In a robot's shoulder joint, motor, brake and strain wave gear share one rotating shaft, and the arm's wires pass through its middle. Distances run back from the joint's output face, in mm.
- Gear input: bore 24, from 4 to 18.
- Lip seal for a 25 journal: 25.5 to 29.5, with grease in front of it.
- Two ball bearings 25 × 37 × 7: 30 to 37 and 66 to 73, located from between them. Whatever touches their inner rings stays under 28.8 diameter.
- Magnet ring: bore 36, 41 to 63, inside a stator bore of 53.
- Brake hub: bore 24, 75.5 to 88.
- Encoder ring: bore 23.4, stopped by the shaft's end at 92.5.
- A 17 diameter tube runs through at another speed and needs at least 1 clear all round.
- Speed 1515 rpm, peak torque 2.4 N·m.
- 240 a year.

Torque hardly matters here: 2400 / 1405 mm³ is under 2 MPa on a 24/20 tube. What matters is fits on a thin wall and a seal lip that runs for years, so I turn it from quenched and tempered 42CrMo4 and grind the journals and press seats.

The bore is 20, which leaves 1.5 round the tube and 2 of wall under the press seats. Diameters step down toward both ends: journals at 25.01, press seats at 24.03 for gear input and brake hub, then a 23.38 stub on which the encoder ring slides. Each bearing therefore passes over the press seat outside it without scraping.

The seal's track needs a step of its own. On a front journal of 25.01 all the way from 18 to 37, the front bearing, with its bore of 25, is pressed across the track at 25.5 to 29.5 and can score it lengthwise, which lets grease past the lip. So I grind the stretch from 18 to 29.5 down to 24.97: the bearing slides over that, and the seal still runs on it.

The bearing shoulders are 28.2, so they touch the inner rings only. The magnet seat is 35.94, which leaves a film for adhesive, and a 38 collar stops the ring at 41. The tail ends square at 92.5, because that face sets the encoder's gap.

CAD program (CadQuery, mm):

```python
"""Rotor shaft 25. Hollow. From the front: wave generator, seal and bearing, magnets, bearing, brake hub, encoder ring.
Wave generator and hub are pressed up to shoulders on ground seats, with retaining compound."""

import math
import cadquery as cq

PRESS = 0.03
CLOSE = 0.02
BOND = 0.06
LEAD_IN = 0.5

journal_d = 25
bore_d = 20
bearing_w = 7
race_d = 28.8  # between the bearing's rings
brake_l = 14
stub_d = journal_d - 1.6

gear_l = 34
wave_l = 14
stator_l = 26
rotor_bore = 36

PLATE_T = 3
PRELOAD_ROOM = 1
ENCODER_ROOM = 6
WAVE_Z = -4
DISC_HUB_Z = 0.5
ENCODER_GAP = 1.3
ENCODER_LIP = 1.2

# The origin is the middle of the joint's output face; the motor lies toward -Z.
z_gear = -gear_l
z_plate = z_gear - PLATE_T
z_stator = z_plate - 2 - stator_l
z_wall = z_stator - 1
z_back = z_wall - bearing_w - PRELOAD_ROOM - 1
z_brake = z_back - brake_l
z_board = z_brake - ENCODER_ROOM


def chamfered(points):
    """A closed outline; a third number at a corner is its chamfer."""
    out = []
    for before, here, after in zip(points[-1:] + points[:-1], points, points[1:] + points[:1]):
        if len(here) == 2:
            out.append(here)
        else:
            out += [tuple(h + (o - h) * here[2] / math.dist(here[:2], other[:2]) for h, o in zip(here[:2], other)) for other in (before, after)]
    return out


journal, track, seat, stub = (d / 2 for d in (journal_d + 0.01, journal_d - 0.03, journal_d - 1 + PRESS, stub_d - CLOSE))  # k5, f6, p5 and f6
track_end = z_plate + bearing_w + 0.5  # the front bearing slides over the seal's track, and is pressed on behind it
shoulder, magnets, collar = race_d / 2 - 0.3, (rotor_bore - BOND) / 2, rotor_bore / 2 + 1
wave_end, rear_end, end = WAVE_Z - wave_l, z_back - DISC_HUB_Z, z_board + ENCODER_GAP + ENCODER_LIP

rotor_shaft_profile = [
    (seat, WAVE_Z, 0.3), (seat, wave_end), (track, wave_end, 0.2), (track, track_end), (journal, track_end), (journal, z_plate),
    (shoulder, z_plate), (shoulder, z_plate - 1.5), (collar, z_plate - 1.5), (collar, z_plate - 4),
    (magnets, z_plate - 4), (magnets, z_wall + 2, LEAD_IN), (shoulder, z_wall + 2), (shoulder, z_wall),
    (journal, z_wall), (journal, rear_end, 0.2), (seat, rear_end), (seat, z_brake + 1), (stub, z_brake + 1),
    (stub, end, 0.3), (bore_d / 2, end), (bore_d / 2, WAVE_Z),
]

result = (
    cq.Workplane("XZ")
    .polyline(chamfered(rotor_shaft_profile))
    .close()
    .revolve(360, (0, 0, 0), (0, 1, 0))
)
```
